A cleaning robot backs onto three fixed service arms, and this tail cover must let them in. Heights are from the floor, widths from the middle, depths from the rear face of the mounting plate. The arms are 136 × 52 mm at height 330, 180 × 64 at 444 and 124 × 44 at 953; they may arrive 10 mm off to either side. The plate takes M4 screws at ±125, heights 300 and 520; a rail 87 mm further forward takes them at ±60, height 864. The body surface lies 47 mm behind the plate at height 420 and 9 mm ahead of it at 950. Neighbouring covers meet this one at ±150, at height 246 and at about 982. A 24 mm camera sits at height 655, and 18 mm sensors at ±90, height 600. Splashes and docking bumps occur; yearly need 2,000.

Clearance round the arms governs this cover. The two lower arms share one opening, 212 mm wide and 196 mm high, with 16 mm to spare at each side and 12 mm above and below. For the top arm there is a notch 156 mm wide, open at the upper edge, again with 16 mm at each side and 8 mm below. Both openings widen outward by 1°, which also releases them from the mould.

About 43 mm of panel remains beside the lower opening, enough to keep the cover in one piece.

It is injection-moulded in ABS with a 3.5 mm wall. Six screw wells bridge the gap to the plate and the rail, so the screws pull on a 2.5 mm floor seated on steel, not on the curved skin. Camera and sensor holes are drilled after moulding.

The part in CadQuery (millimetres):

```python
"""Rear panel, where it sits on the robot: x runs to the rear, and the mounting plate's rear face lies at x = 300; y = 0 is the middle, and z = 0 the floor."""

import math
import cadquery as cq

WALL = 3.5
SEAM = 1.6
DRAFT = 1
WIDEST_X, BOW = 50, 0.04  # the flanks are widest here, and bow in toward both ends
BODY = ((220, -337, 359, 292, 5.6, 4.4, 0), (420, -326, 347, 290, 5.4, 4.4, 0), (600, -313, 333, 285, 5.2, 4.4, 0),
        (760, -296, 318, 276, 5, 4.4, 0), (880, -279, 303, 265, 5, 4.4, 0.1), (980, -265, 291, 253, 5, 4.6, 0.5),
        (1040, -257, 284, 243, 4.8, 4.8, 0.85), (1075, -247, 277, 231, 4.6, 4.8, 1), (1096, -226, 266, 209, 4.2, 4.8, 1),
        (1103, -190, 238, 172, 4, 4.6, 1), (1106, -150, 180, 120, 4, 4, 0.7), (1110, -100, 130, 70, 4, 4, 0))
SECTIONS = 34
RING_POINTS = 28  # a side
CROWN_X = -35
CROWN_FORE = 750
CROWN_AFT = 900
CROWN_SIDE = 1200


def sag(x, y):
    """How far the crowned top lies under its apex."""
    return (x - CROWN_X) ** 2 / (2 * (CROWN_FORE if x < CROWN_X else CROWN_AFT)) + y * y / (2 * CROWN_SIDE)


STEPS = [math.dist(a[:4], b[:4]) ** 0.5 for a, b in zip(BODY, BODY[1:])]
ENDS = [sum(STEPS[:i]) for i in range(len(STEPS) + 1)]
RATES = [[(v - u) / h for u, v in zip(a, b)] for a, b, h in zip(BODY, BODY[1:], STEPS)]
SLOPES = [RATES[0], *([2 * p * q / (p + q) if p * q > 0 else 0 for p, q in zip(a, b)] for a, b in zip(RATES, RATES[1:])), RATES[-1]]


def row_at(s):
    """The row at share s of the way through the skin's rows, on a curve that never overshoots them."""
    k = max(i for i in range(len(STEPS)) if i == 0 or ENDS[i] <= s * ENDS[-1])
    t, h = (s * ENDS[-1] - ENDS[k]) / STEPS[k], STEPS[k]
    return [(1 + 2 * t) * (1 - t) ** 2 * a + t * (1 - t) ** 2 * h * p + t * t * (3 - 2 * t) * b + t * t * (t - 1) * h * q
            for a, b, p, q in zip(BODY[k], BODY[k + 1], SLOPES[k], SLOPES[k + 1])]


def skin_point(s, turn):
    """A point of the skin: turn runs from 0 at the rear over the left flank to 1 at the front."""
    z, front, rear, half, n_front, n_rear, crown = row_at(s)
    c, d = math.cos(turn * math.pi), math.sin(turn * math.pi)
    n, reach = (n_rear, rear - WIDEST_X) if c > 0 else (n_front, WIDEST_X - front)
    r = (abs(c) ** n + abs(d) ** n) ** (-1 / n)
    x, y = WIDEST_X + reach * r * c, -half * r * d * (1 - BOW * (r * c) ** 2)
    return cq.Vector(x, y, z - crown * sag(x, y))


def skin_normal(s, turn, step=1e-4):
    up = skin_point(s + step, turn) - skin_point(s - step, turn)
    return up.cross(skin_point(s, turn + step) - skin_point(s, turn - step)).normalized()


def skin(out=0):
    """The solid inside the skin, grown by out: a loft through its sections."""
    rings = []
    for i in range(SECTIONS + 1):
        s = i / SECTIONS
        left = [skin_point(s, k / RING_POINTS) + skin_normal(s, k / RING_POINTS) * out for k in range(RING_POINTS + 1)]
        if i in (0, SECTIONS):
            level = sum(p.z for p in left) / len(left) + (out * 0.2 if i == 0 else 0)
            left = [cq.Vector(p.x, p.y, level) for p in left]
        halves = []
        for side in (1, -1):
            points = [cq.Vector(p.x, side * p.y, p.z) for p in left]
            ways = [cq.Vector(0, -side * (left[1] - left[0]).Length, 0), cq.Vector(0, side * (left[-1] - left[-2]).Length, 0)]
            halves.append(cq.Edge.makeSpline(points, tangents=ways, parameters=list(range(RING_POINTS + 1)), scale=False))
        rings.append(cq.Wire.assembleEdges(halves))
    return cq.Solid.makeLoft(rings)


def on_skin(z, y):
    """Point and normal of the skin's rear at height z and at y."""
    def halve(low, high, beyond):
        for _ in range(26):
            low, high = (low, (low + high) / 2) if beyond((low + high) / 2) else ((low + high) / 2, high)
        return low

    def turn_at(s):
        return halve(0, 0.5, lambda t: skin_point(s, t).y < -abs(y))

    s = halve(0, 1, lambda s: skin_point(s, turn_at(s)).z > z)
    p, n = skin_point(s, turn_at(s)), skin_normal(s, turn_at(s))
    return (cq.Vector(p.x, -p.y, p.z), cq.Vector(n.x, -n.y, n.z)) if y > 0 else (p, n)


FAR = 1200
DOCK_PLATE_X = 300
BACK_RAIL_X = 213
BACK_RAIL_Z = 850
RAIL_ROW = 14
RAIL_HOLES = (60, 150)
SHELL_FOOT = 246
REAR_SEAM_Y = 150
HOOD_EDGE = ((-345, 655), (-290, 724), (-250, 757), (-177, 801), (-99, 843), (-12, 883), (64, 913), (150, 943), (223, 966), (380, 1004))
WELL_D, WELL_WALL, WELL_FLOOR, WELL_DRAFT = 8.6, 2, 2.5, 0.6
WELL_REACH = 130
REAR_WELLS = [(x, side * y, z) for x, y, z in ((DOCK_PLATE_X, 125, 300), (DOCK_PLATE_X, 125, 520), (BACK_RAIL_X, RAIL_HOLES[0], BACK_RAIL_Z + RAIL_ROW)) for side in (1, -1)]
SONAR_D = 18
CAMERA_D = 24
REAR_SONAR_Y, REAR_SONAR_Z = 90, 600
ARMS = {"fill": (272, 953, 124, 44, 14), "drain": (309, 330, 136, 52, 7)}  # nose x, height, width, depth, corner
REAR_SONARS = [on_skin(REAR_SONAR_Z, side * REAR_SONAR_Y) for side in (-1, 1)]
REAR_EYE = on_skin(655, 0)
CLEAR = {4: 4.5}
AFT = (1, 0, 0)


def port(x, width, z0, z1, radius):
    """A rounded opening that widens to the rear from x."""
    outline = cq.Sketch().rect(width, z1 - z0).vertices().fillet(radius)
    return cq.Workplane("YZ", origin=(x, 0, (z0 + z1) / 2)).placeSketch(outline).extrude(60, taper=-DRAFT)


def bore(seat, d):
    p, n = seat
    return cq.Solid.makeCylinder(d / 2, 11, p - n * 7, n)


# All that lies under the hood's seam, between the side seams
edge = [(x, z - SEAM / 2) for x, z in HOOD_EDGE]
zone = (
    cq.Workplane("XZ")
    .spline(edge)
    .lineTo(edge[-1][0], edge[-1][1] - FAR)
    .lineTo(edge[0][0], edge[0][1] - FAR)
    .close()
    .extrude(400, both=True)
    .intersect(
        cq.Workplane("XY")
        .box(375 - (BACK_RAIL_X - 5), 2 * REAR_SEAM_Y - SEAM, 1010 - SHELL_FOOT, centered=(False, True, False))
        .translate((BACK_RAIL_X - 5, 0, SHELL_FOOT))
    )
)

# The room behind the panel, less the screw wells' bosses
flare = WELL_REACH * math.tan(math.radians(WELL_DRAFT))
boss_r = WELL_D / 2 + WELL_WALL
room = cq.Workplane(obj=skin(-WALL))
for foot in REAR_WELLS:
    room = room.cut(cq.Workplane(obj=cq.Solid.makeCone(boss_r, boss_r + flare, WELL_REACH, cq.Vector(*foot), cq.Vector(*AFT))))

# The outer body, with the wells and the ports for the arms
well = (
    cq.Workplane("XY")
    .polyline([(-1, 0), (-1, CLEAR[4] / 2), (WELL_FLOOR, CLEAR[4] / 2), (WELL_FLOOR, WELL_D / 2),
               (WELL_REACH, WELL_D / 2 + flare), (WELL_REACH, 0)])
    .close()
    .revolve(360, (0, 0, 0), (1, 0, 0))
)
low, fill = ARMS["drain"], ARMS["fill"]
outside = cq.Workplane(obj=skin())
for foot in REAR_WELLS:
    outside = outside.cut(well.translate(foot))
outside = outside.cut(port(320, 212, low[1] - low[3] / 2 - 12, 488, 24))
outside = outside.cut(port(270, 156, fill[1] - fill[3] / 2 - 8, 1020, 20))

cover = outside.intersect(zone).cut(room)
cover = cover.cut(cq.Workplane(obj=bore(REAR_EYE, CAMERA_D)))
for sonar in REAR_SONARS:
    cover = cover.cut(cq.Workplane(obj=bore(sonar, SONAR_D)))

result = cover
```
